The fixed half of a drill press vise holds one jaw plate, guides the moving jaw over 75 mm of opening and gives the screw its thread. Heights count from the table: the moving jaw slides at 27 mm, with a tongue 23.9 mm wide, 19 mm long and 7.1 mm deep and a plate of 34 × 25 × 4 mm screwed under it; a Tr12 × 3 screw runs at 35 mm; and each jaw has a plate 75 mm wide, 20 mm high and 4 mm thick, here on two M4 screws at 38 mm, 48 mm apart. The screw presses with 3 kN, oil and chips fall on everything, the table of 165 × 158 mm has bolt slots 17 mm wide and 108 mm apart, and 5,000 vises are built a year.

The 3 kN runs from the screw's thread through the bed to the fixed jaw, so all three are one iron casting. The boss is itself the nut. Its thread is 17 mm long, 5.7 turns with about 45 mm² each, and bears 3,000 N / (5.7 × 45 mm²) = 12 N/mm². Iron takes that without a separate nut.

A gap 24 mm wide guides the tongue with 0.05 mm each side. It ends 102 mm from the fixed jaw's seat: two jaw plates, 75 mm of opening and the tongue. The ways beside it are 7 mm thick. The plate under the tongue therefore runs with 0.1 mm of play, set by milling alone.

The fixed jaw is cored between its screws, so no thick lump is left to cool slowly. The sole is hollow over 84 mm of its width and stands on its outer parts. Each flange has two 11 mm slots, in line with the table's, and a gusset between them.

The model, in FreeCAD:

```python
"""Vise body. Its origin is the middle of the sole's rear edge."""

import math
import FreeCAD as App
import Part
from FreeCAD import Vector

X = Vector(1, 0, 0)
Y = Vector(0, 1, 0)
Z = Vector(0, 0, 1)
SIDES = (-1, 1)
IRON_WALL = 4.5
DRAFT, FILLET, BLEND, STOCK = 1.5, 3, 2.2, 2  # sand castings: degrees, inside corners, roots of bosses, and what is left on a face to machine
LEAN = math.tan(math.radians(DRAFT))
TABLE_SLOT_Y = 54
VISE_LENGTH = 147
VISE_HALF = 65
VISE_FLANGE_H = 9
VISE_SLOTS_X, VISE_SLOT_W = ((13, 63.5), (83.5, 134)), 11
WAY_HALF, WAY_H, WAY_T, WAY_GAP, WAY_GAP_R = 25, 27, 7, 24, 5.5
BED_H, GUSSET_T, GUSSET_Y = 24, 4.5, 55
SOLE_RELIEF_HALF, SOLE_RELIEF_H = 42, 4
JAW_HALF, JAW_H, FIXED_JAW = 37.5, 48, (3, 19)
JAW_CORE_X, JAW_CORE_HALF = (6.5, 14.5), 18  # the fixed jaw is cored between its screws
JAW_PLATE_T = 4
JAW_FOOT = 19
JAW_SCREW_Y = 24
JAW_SCREW_H = 38
VISE_OPEN, VISE_CAPACITY = 49, 75
VISE_AXIS_H, VISE_BOSS, VISE_BOSS_R, VISE_BOSS_HALF, VISE_BOSS_DRAFT, VISE_BOSS_ROOT = 35, 19, 11.5, 15.5, 7, 6
VISE_LEAD = 3
VISE_THREAD = (12, 111)
VISE_ROOT_D = 8.5
VISE_NUT_BORE = 9.3
VISE_NUT_D = 12.5
VISE_NUT_W = 1.1
VISE_TIP_X = 10
VISE_SCREW_X = FIXED_JAW[1] + 2 * JAW_PLATE_T + VISE_OPEN + VISE_TIP_X
KEEPER_HALF = 17
WAY_X = (FIXED_JAW[1] + 1, FIXED_JAW[1] + 2 * JAW_PLATE_T + VISE_CAPACITY + JAW_FOOT)
KEEPER_WAY_X, KEEPER_WAY_HALF = (WAY_X[0] + 4, WAY_X[1] + 5), KEEPER_HALF + 1.5


def level(z):
    """Plan view at a height: (x, y)."""
    return lambda u, v: Vector(u, v, z)


def side(y):
    """Side view: (x, z)."""
    return lambda u, v: Vector(u, y, v)


def front(x):
    """Front view: (y, z)."""
    return lambda u, v: Vector(x, u, v)


def outline(view, *corners):
    """A polygon; a corner's third number rounds it."""
    points = [view(*c[:2]) for c in corners]
    bends = []
    for i, (at, corner) in enumerate(zip(points, corners)):
        radius = corner[2] if len(corner) == 3 else 0
        if not radius:
            bends.append((at, None, at))
            continue
        back = (points[i - 1] - at).normalize()
        ahead = (points[(i + 1) % len(points)] - at).normalize()
        half = back.getAngle(ahead) / 2
        reach = radius / math.tan(half)
        inward = (back + ahead).normalize()
        bends.append((at + back * reach, at + inward * (radius / math.sin(half) - radius), at + ahead * reach))
    edges = []
    for i, (start, middle, end) in enumerate(bends):
        edges.append(Part.LineSegment(bends[i - 1][2], start).toShape())
        if middle is not None:
            edges.append(Part.Arc(start, middle, end).toShape())
    return Part.Wire(edges)


def both_sides(*corners):
    """Corners on one side of the first axis, and their mirror images."""
    return [*corners, *[(c[0], -c[1], *c[2:]) for c in reversed(corners)]]


def both_flanks(*corners):
    """Corners on one side of the second axis, and their mirror images."""
    return [*corners, *[(-c[0], *c[1:]) for c in reversed(corners)]]


def panel(view, u0, u1, v0, v1, radius=0):
    return outline(view, (u0, v0, radius), (u1, v0, radius), (u1, v1, radius), (u0, v1, radius))


def slot(z, a, b, y, width):
    r = width / 2
    return Part.Wire([
        Part.Arc(Vector(b, y - r, z), Vector(b + r, y, z), Vector(b, y + r, z)).toShape(),
        Part.LineSegment(Vector(b, y + r, z), Vector(a, y + r, z)).toShape(),
        Part.Arc(Vector(a, y + r, z), Vector(a - r, y, z), Vector(a, y - r, z)).toShape(),
        Part.LineSegment(Vector(a, y - r, z), Vector(b, y - r, z)).toShape(),
    ])


def prism(wire, way):
    return Part.Face(wire).extrude(way)


def tapered(z0, z1, x0, x1, y0, y1, radius, taper):
    """A block with rounded corners that narrows upwards by an angle."""
    inset = (z1 - z0) * math.tan(math.radians(taper))
    return Part.makeLoft([
        panel(level(z0), x0, x1, y0, y1, radius),
        panel(level(z1), x0 + inset, x1 - inset, y0 + inset, y1 - inset, radius - inset),
    ], True, True)


def trim(shape, at, way):
    """Keeps what lies beyond a plane, on the side that way points to."""
    return shape.cut(Part.makeCylinder(300, 300, at, way * -1))


def bore(at, way, d, depth):
    return Part.makeCylinder(d / 2, depth, at, way)


def edges_at(part, axis, value):
    """The edges that lie in a plane across an axis."""
    return [e for e in part.Edges
            if all(abs(p.dot(axis) - value) < 0.001 for p in [e.CenterOfMass, *[v.Point for v in e.Vertexes]])]


def thread_groove(floor, mouth, width, turns):
    """A trapezoidal groove about z, between two radii; its width is that of the floor."""
    path = Part.Wire(Part.makeLongHelix(VISE_LEAD, turns * VISE_LEAD, floor, 0).Edges)
    profile = outline(side(0), *both_sides((floor, -width / 2), (mouth, -width / 2 - abs(mouth - floor) * math.tan(math.radians(15)))))
    return path.makePipeShell([profile], True, True, 1)


def vise_core():
    """The relief of the sole, the room for the keeper under the ways, the gap between them, and the pocket in the fixed jaw"""
    roof = WAY_H - WAY_T - STOCK
    rooms = []
    for half, height in ((SOLE_RELIEF_HALF, SOLE_RELIEF_H), (JAW_HALF + 1 - IRON_WALL, roof)):
        room = tapered(-STOCK, height, IRON_WALL + 1, VISE_LENGTH - IRON_WALL - 1, -half, half, 5, 2)
        rooms.append(room.makeFillet(FILLET, edges_at(room, Z, height)))
    gap = tapered(roof, WAY_H + STOCK, FIXED_JAW[1] + 2 * STOCK, WAY_X[1] - STOCK, STOCK - WAY_GAP / 2, WAY_GAP / 2 - STOCK, 4, 2)
    pocket = tapered(roof - FILLET, JAW_H - IRON_WALL, *JAW_CORE_X, -JAW_CORE_HALF, JAW_CORE_HALF, FILLET + 0.5, DRAFT)
    pocket = pocket.makeFillet(BLEND, edges_at(pocket, Z, JAW_H - IRON_WALL))
    hollow = rooms[0].fuse(rooms[1]).removeSplitter()
    return hollow.fuse(gap).fuse(pocket).removeSplitter()


def vise_casting():
    """The outside as cast, parted at the sole."""
    (rear, face), sole, middle, flank, foot, past = FIXED_JAW, -STOCK, VISE_LENGTH / 2, JAW_HALF + 0.8, VISE_LENGTH - VISE_BOSS, VISE_LENGTH + 10
    # Flanges and bed, whose flanks run on up the fixed jaw
    body = prism(outline(front(-1), *both_flanks((VISE_HALF + 0.2, sole), (VISE_HALF - 0.2, VISE_FLANGE_H, 2.5), (flank, VISE_FLANGE_H, FILLET), (flank - 1, JAW_H, 2))), X * (past + 1))
    body = body.cut(prism(outline(side(-VISE_HALF), (face + STOCK, JAW_H), (face + STOCK + 0.7, BED_H, 2.4), (past, BED_H), (past, JAW_H)), Y * (2 * VISE_HALF)))
    body = body.makeFillet(1.5, [e for e in edges_at(body, Z, BED_H) if e.BoundBox.XLength > middle])
    # The boss of the screw tapers to a round crown.
    boss = prism(outline(front(foot - 1), *both_flanks((VISE_BOSS_HALF, BED_H), (VISE_BOSS_R - 2.5, VISE_AXIS_H + VISE_BOSS_R, VISE_BOSS_R))), X * (past - foot + 1))
    boss = trim(boss, Vector(foot, 0, WAY_H), Vector(1, 0, -math.tan(math.radians(VISE_BOSS_DRAFT))))
    body = body.fuse(boss).removeSplitter()
    body = body.makeFillet(VISE_BOSS_ROOT, [e for e in edges_at(body, Z, BED_H) if abs(e.CenterOfMass.y) < WAY_HALF and middle < e.CenterOfMass.x < VISE_LENGTH])
    for end, way in ((Vector(0, 0, sole), Vector(JAW_H - sole, 0, -rear)), (Vector(VISE_LENGTH, 0, sole), Vector(-1, 0, -LEAN))):
        way.normalize()
        body = trim(body, end, way)
        body = body.makeFillet(1.2, [e for e in edges_at(body, way, end.dot(way)) if e.CenterOfMass.z > 0])
    # The ways stand proud of the bed, and run out into the root of the boss.
    body = body.fuse(tapered(BED_H, WAY_H + STOCK, face - 6, foot + 10, -WAY_HALF - 4, WAY_HALF + 4, 8, 50)).removeSplitter()
    # Each flange has two slots, with a gusset between them.
    root = VISE_FLANGE_H - 2
    half, top = GUSSET_T / 2, GUSSET_T / 2 - BED_H * LEAN
    for s in SIDES:
        gusset = prism(outline(front(middle - GUSSET_T), (s * GUSSET_Y, root), (s * (flank - 2), BED_H - 1.5), (s * (flank - 2), root)), X * (2 * GUSSET_T))
        gusset = gusset.common(prism(outline(side(-VISE_HALF), (middle - half, root), (middle + half, root), (middle + top, root + BED_H), (middle - top, root + BED_H)), Y * (2 * VISE_HALF)))
        gusset = gusset.makeFillet(1.5, sorted(gusset.Edges, key=lambda e: e.Length)[-2:])
        body = body.fuse(gusset).removeSplitter()
        # The gusset's own edges, down its slope, are longer than those in which it meets the casting.
        body = body.makeFillet(BLEND, [e for e in body.Edges
                                       if e.BoundBox.XMin > middle - GUSSET_T and e.BoundBox.XMax < middle + GUSSET_T
                                       and s * e.CenterOfMass.y > 0 and e.Length < 13])
    height = VISE_FLANGE_H + 2 * STOCK
    width = VISE_SLOT_W - 0.2
    wide = width + 2 * height * math.tan(math.radians(2))
    for a, b in VISE_SLOTS_X:
        for s in SIDES:
            y = s * TABLE_SLOT_Y
            body = body.cut(Part.makeLoft([slot(sole, a, b, y, width), slot(sole + height, a, b, y, wide)], True, True))
    return body


face = FIXED_JAW[1]
body = vise_casting().cut(vise_core())
body = trim(body, Vector(0, 0, 0), Z)
# The ways, the gap that guides the jaw, and the keeper's track under them
body = body.cut(Part.makeBox(VISE_LENGTH - VISE_BOSS - 0.5 - face, 2 * VISE_HALF, JAW_H + 1 - WAY_H, Vector(face, -VISE_HALF, WAY_H)))
body = body.cut(prism(panel(level(0), *WAY_X, -WAY_GAP / 2, WAY_GAP / 2, WAY_GAP_R), Z * WAY_H))
body = body.cut(prism(panel(level(0), *KEEPER_WAY_X, -KEEPER_WAY_HALF, KEEPER_WAY_HALF, WAY_GAP_R), Z * (WAY_H - WAY_T)))
for s in SIDES:
    body = body.cut(bore(Vector(face, s * JAW_SCREW_Y, JAW_SCREW_H), X * -1, 4, face))
# The boss is the screw's nut.
body = body.cut(bore(Vector(VISE_LENGTH, 0, VISE_AXIS_H), X * -1, VISE_NUT_BORE, VISE_BOSS + 1))
body = body.removeSplitter()
crests = [VISE_SCREW_X + z + VISE_LEAD / 2 for z in range(*VISE_THREAD, VISE_LEAD)]
crests = [x for x in crests if -VISE_BOSS - 1.5 * VISE_LEAD < x - VISE_LENGTH < 0]
groove = thread_groove(VISE_NUT_D / 2, VISE_ROOT_D / 2, VISE_NUT_W, len(crests))
place = App.Placement(Vector(crests[0], 0, VISE_AXIS_H), App.Rotation(Y, 90))
body = body.cut(groove.transformed(place.toMatrix()))

result = body
Part.show(result)
```
